- Keeps one 23 kg gel battery down in a driverless cart when it crosses floor joints; allow 100 N of lift. A foam-lined tray already holds the battery sideways.
- Datum: the bay floor and the battery's middle.
- Battery: 260 mm long, top at 212 mm. A foam strip, 30 mm wide, 240 long and 6 thick, is stuck under the strap and should be squeezed to 4 mm on the battery.
- Tray: outer walls at ±136 mm.
- Floor: M4 threads at ±156 mm.
- Terminals: 16 mm posts, 95 mm from the middle lengthwise and 55 mm off the centre line.
- Fitters remove it at every battery change. Two per cart, 300 a year.

A hat-shaped strip can do the job in one piece: two feet, two legs and a top. Its inside height is 216 mm, so tightening the feet squeezes the foam to 4 mm, whatever the fitter's feel, provided that the top stays straight. At 5 mm thick it does, to about 0.3 mm, as shown below. The inside width of 276 mm leaves 2 mm on each side of the tray.

I use S235, 40 mm wide and 5 mm thick. If the top is taken as a free beam, 100 N spread over 276 mm gives 3.5 N·m and 21 MPa; the legs help in reality. In each foot, 50 N on a 15.5 mm lever gives about 5 MPa across the screw's hole.

Strength alone would allow a thinner strip; the foam does not. Soft EPDM foam takes roughly 30 kPa to squeeze by a third, so about 200 N on this strip. That doubles the stresses above, to 41 MPa at most, which is still low. But it would bow a 2 mm top by about 4 mm even with the legs' help, twice the squeeze wanted, so the middle of the foam would barely be squeezed. At 5 mm the top bows by about 0.3 mm, and the middle of the foam is squeezed to about 4.3 mm. The inside is 276 mm wide and 216 high, so the legs' outer faces lie at ±143 mm. I ask the floor's designer for M4 screws 10 mm long, as 6 mm ones would reach only 1 mm into the floor through these feet.

The width carries the 30 mm foam and still stays 27 mm from the terminal posts, which matters for bare metal near a battery. That gap holds only while the strap is screwed down. Loose, it is long enough to bridge both posts, 190 mm apart, and short the battery or the one beside it. So four rubber post caps go with each cart. The fitter takes off the cables, caps the posts of both batteries, and only then loosens a strap. A new battery gets the old one's caps before it is lifted in, and all four caps stay on until both straps are screwed down.

The strip is laser-cut, bent four times, drilled for its two screws and zinc plated. The holes end 6 mm from the bends, so near that bending would pull them out of round if they were cut first. It is hidden under a lid, so paint would only be scratched at each change.

The model, in CadQuery:

```python
"""Battery strap."""

import cadquery as cq

BATTERY = (260, 170, 210)
TRAY_T = 2
STRAP_T, STRAP_W, STRAP_HALF, STRAP_FOOT, STRAP_SCREW_X = 5, 40, 143, 168, 156  # thick enough to stay straight on the foam
PAD = (240, 30, 4)  # foam under each strap, squeezed from 6 mm
CLEAR = {3: 3.4, 4: 4.5, 5: 5.5, 6: 6.6, 8: 9, 10: 11}
SIDES = (-1, 1)

top = TRAY_T + BATTERY[2] + PAD[2]
half = [
    (STRAP_HALF - STRAP_T, top),
    (STRAP_HALF - STRAP_T, 0),
    (STRAP_FOOT, 0),
    (STRAP_FOOT, STRAP_T),
    (STRAP_HALF, STRAP_T),
    (STRAP_HALF, top + STRAP_T),
]
strap = (
    cq.Workplane("XZ")
    .polyline(half + [(-x, z) for x, z in half[::-1]])
    .close()
    .extrude(STRAP_W / 2, both=True)
)

# bends: inside radius STRAP_T, outside radius 2 * STRAP_T
bends = [
    (half[4], STRAP_T),
    (half[1], 2 * STRAP_T),
    (half[0], STRAP_T),
    (half[5], 2 * STRAP_T),
]
for (x, z), r in bends:
    for s in SIDES:
        strap = strap.edges(cq.selectors.NearestToPointSelector((s * x, 0, z))).fillet(r)

# drilled after bending
strap = strap.cut(
    cq.Workplane("XY")
    .pushPoints([(s * STRAP_SCREW_X, 0) for s in SIDES])
    .circle(CLEAR[4] / 2)
    .extrude(STRAP_T)
)

result = strap
```
